This piece holds the patient needle of a blood collection set, joins it to the tubing, and gives the nurse two wings to pinch and tape. Datum: needle axis, x forward, z up; x = 0 is the shield's front stop.

- Cannula: 0.6 outside, 0.4 bore, rear end at x = -6; pulled with 34 N.
- PVC tubing: 2.2 outside, 1.4 bore; pulled with 15 N.
- Needle guard: grips a 2.1 seat ahead of x = 0.5.
- Shield, 5.9 wide ahead of its grip, slides 26 forward. It has a 2.7 round tunnel, side slots from z = -1.4 to -0.4, and below them a channel 4.1 wide down to z = -2.9. After the slide its rear stop stands at x = -7.
- Its detent ramp rises backward at 40° from x = -5.7 on the channel's bed.
- Its lock, 3.4 wide, ends ahead of x = -0.8, leans back 10° upward, and pushes with 30 N.

Wings: 40 across at most. Blood contact. 20 million a year.

The wings must fold and spring back while the middle carries 30 N, so I mould the hub in one piece of TPU.

The wings are 0.8 thick in the 1 mm slots, with roots 7 long, one edge for each stop. They fold at strips 0.5 thick, centred 3.4 from the axis, just outside the shield. The span is 34.8. Two ribs on one wing enter pockets in the other.

A keel, 3.9 wide and 1.5 high, runs in the channel with 0.1 a side. Its heel matches the 40° ramp, and its front face leans 10° like the lock.

In the 2.4 barrel the cannula stands on a ledge with a 0.4 hole. A cone centres it and stops the glue; a 1.3 well at the mouth takes the drop. The tail is 1.7 across, so the tubing stretches over it by a fifth.

The mould parts in the wings' plane. End slides form nose and tail. The front one also reaches 1.1 under the wing roots and forms the keel's front face, whose lower edge overhangs by 0.26 and would catch on a mould half drawn downward.

CAD program (build123d, mm):

```python
"""Winged hub."""

from math import radians, tan
from build123d import *

GLUE_GAP = 0.12
WELL_L, PILOT_L, STOP_L = 1, 1, 0.5  # the cannula's seat: glue well, centring cone, and the ledge under its end
HUB_D, HUB_BACK = 2.4, -8
NOSE_D, NOSE_END = 2.1, 2.5  # the seat of the needle cap
WELL_D = 1.3
TAIL_D, TAIL_BORE, TAIL_END = 1.7, 0.55, -12.5  # the tubing stretches over it by a fifth
ROOT_L, WING_T, WING_Z = 7, 0.8, -0.9  # the wings lie under the needle, so that their slots do not open beside it
KEEL_W, KEEL_H, KEEL_FRONT = 3.9, 1.5, -0.8  # under the barrel: it guides the hub, and takes detent and lock
HOOK = 10  # the keel's face and the pawl's lean alike, so that a push on the locked shield draws the pawl in
DETENT_ANGLE, DETENT_H = 40, 1  # the detent's ramp, and the keel's heel that lies on it
HINGE_Y = 3.4
HINGE_W = 1.2
HINGE_T = 0.5
WING_TIP, WING_FRONT, WING_BACK, WING_R, WING_WAIST = 17.7, 1.5, -12.8, 3, 0.4
FIELD_AT, FIELD_D, FIELD_DEEP = (-4.2, 9), 6, 0.2
MARK_AT, MARK_D, MARK_DEEP = (-5, 14.6), 2.2, 0.05
KEY_XS, KEY_Y, KEY_L, KEY_W, KEY_H, KEY_PLAY = (-1.9, -8), 14.2, 3.2, 1.1, 0.4, 0.3
PEBBLE_D, PEBBLE_H, PEBBLE_STEP = 0.8, 0.15, 1  # under the wings
NEEDLE_D = 0.6
NEEDLE_WALL = 0.1
NEEDLE_BACK = -6
TUBE_BORE = 1.4  # the tail's tip starts at this diameter, so that the tubing slips on


def turned(*profile, axis=Axis.Z):
    """A solid of revolution. A corner is (radius, place along the axis), and a third number rounds it."""
    corners = [(r, s) if axis == Axis.Z else (s, r) for r, s, *_ in profile]
    with BuildPart() as body:
        with BuildSketch(Plane.XZ) as half:
            Polygon(*corners, align=None)
            for corner, (_, _, *radius) in zip(corners, profile):
                if radius:
                    fillet(half.vertices().sort_by_distance(corner)[0], *radius)
        revolve(axis=axis)
    return body.part


def cannula_seat(d, wall, back, mouth, well_d, axis):
    """The cannula's end stands on a ledge as wide as its wall. A cone centres it there, and shuts the glue off from the blood."""
    r, lumen = (d + GLUE_GAP) / 2, d / 2 - wall
    return turned((0, back - STOP_L), (lumen, back - STOP_L), (lumen, back), (d / 2, back), (r, back + PILOT_L), (r, mouth - WELL_L),
                  (well_d / 2, mouth), (0, mouth), axis=axis)


def arch(r, foot, back, front):
    """A bar along x, round above the axis, whose sides stand upright on the height foot."""
    with BuildPart() as bar:
        with BuildSketch(Plane.YZ.offset(back)):
            with BuildLine():
                Polyline((-r, 0), (-r, foot), (r, foot), (r, 0))
                ThreePointArc((r, 0), (0, r), (-r, 0))
            make_face()
        extrude(amount=front - back)
    return bar.part


def hub_seat():
    return cannula_seat(NEEDLE_D, NEEDLE_WALL, NEEDLE_BACK, NOSE_END, WELL_D, Axis.X)


def tail_bore():
    end = NEEDLE_BACK - STOP_L
    return turned((0, TAIL_END), (TAIL_BORE / 2, TAIL_END), (TAIL_BORE / 2, end), (0, end), axis=Axis.X)


root_y, top, under = HINGE_Y + HINGE_W / 2, Plane.XY.offset(WING_Z + WING_T / 2), WING_Z - WING_T / 2
sole = under - KEEL_H
with BuildPart() as hub:
    with BuildSketch(top) as wing:
        with BuildLine():
            edge = Polyline((WING_BACK, WING_TIP), (-ROOT_L, root_y), (-ROOT_L, 0), (0, 0), (0, root_y), (WING_FRONT, WING_TIP))
            SagittaArc(edge @ 0, edge @ 1, -WING_WAIST)
        make_face()
        fillet(wing.vertices().group_by(Axis.Y)[-1], WING_R)
    extrude(amount=-WING_T)
    with BuildSketch(Plane.YZ.offset(WING_FRONT)):  # the thin strip at which the wing folds
        with Locations((HINGE_Y, under + WING_T)):
            Trapezoid(HINGE_W, WING_T - HINGE_T, 65, rotation=180, align=(Align.CENTER, Align.MIN))
    extrude(amount=WING_BACK, mode=Mode.SUBTRACT)
    for place, d, deep in ((FIELD_AT, FIELD_D, FIELD_DEEP), (MARK_AT, MARK_D, MARK_DEEP)):  # round field and ejector mark
        with BuildSketch(top), Locations(place):
            Circle(d / 2)
        extrude(amount=-deep, mode=Mode.SUBTRACT)
    face, rows = wing.face(), range(round(-WING_BACK / PEBBLE_STEP))
    grid = [Vector(-i * PEBBLE_STEP, root_y + (j + 1) * PEBBLE_STEP) for i in rows for j in rows if (i + j) % 2 == 0]
    with Locations(*[(p.X, p.Y, under) for p in grid if face.is_inside(p) and face.outer_wire().distance_to(p) > PEBBLE_D]):
        Cone(PEBBLE_D / 4, PEBBLE_D / 2, PEBBLE_H, align=(Align.CENTER, Align.CENTER, Align.MAX))
    mirror(about=Plane.XZ)
    with BuildSketch(top), Locations(*[(x, KEY_Y) for x in KEY_XS]):  # ribs on one wing
        SlotOverall(KEY_L, KEY_W)
    extrude(amount=KEY_H, taper=10)
    with BuildSketch(top), Locations(*[(x, -KEY_Y) for x in KEY_XS]):  # their pockets in the other
        SlotOverall(KEY_L + KEY_PLAY, KEY_W + KEY_PLAY)
    extrude(amount=-KEY_H, taper=10, mode=Mode.SUBTRACT)
    with BuildSketch(Plane.XZ):  # keel
        Polygon((-ROOT_L, under), (-ROOT_L, sole + DETENT_H), (DETENT_H / tan(radians(DETENT_ANGLE)) - ROOT_L, sole), (KEEL_FRONT, sole),
                (KEEL_FRONT - KEEL_H * tan(radians(HOOK)), under), align=None)
    extrude(amount=KEEL_W / 2, both=True)
    add(arch(HUB_D / 2, WING_Z, -ROOT_L, 0))
    add(turned((0, TAIL_END), (TUBE_BORE / 2, TAIL_END), (TAIL_D / 2, TAIL_END + 0.5), (TAIL_D / 2, HUB_BACK), (HUB_D / 2, HUB_BACK),
               (HUB_D / 2, 0.2), (NOSE_D / 2, 0.5), (NOSE_D / 2, NOSE_END), (0, NOSE_END), axis=Axis.X))
    add([hub_seat(), tail_bore()], mode=Mode.SUBTRACT)

result = hub.part
```
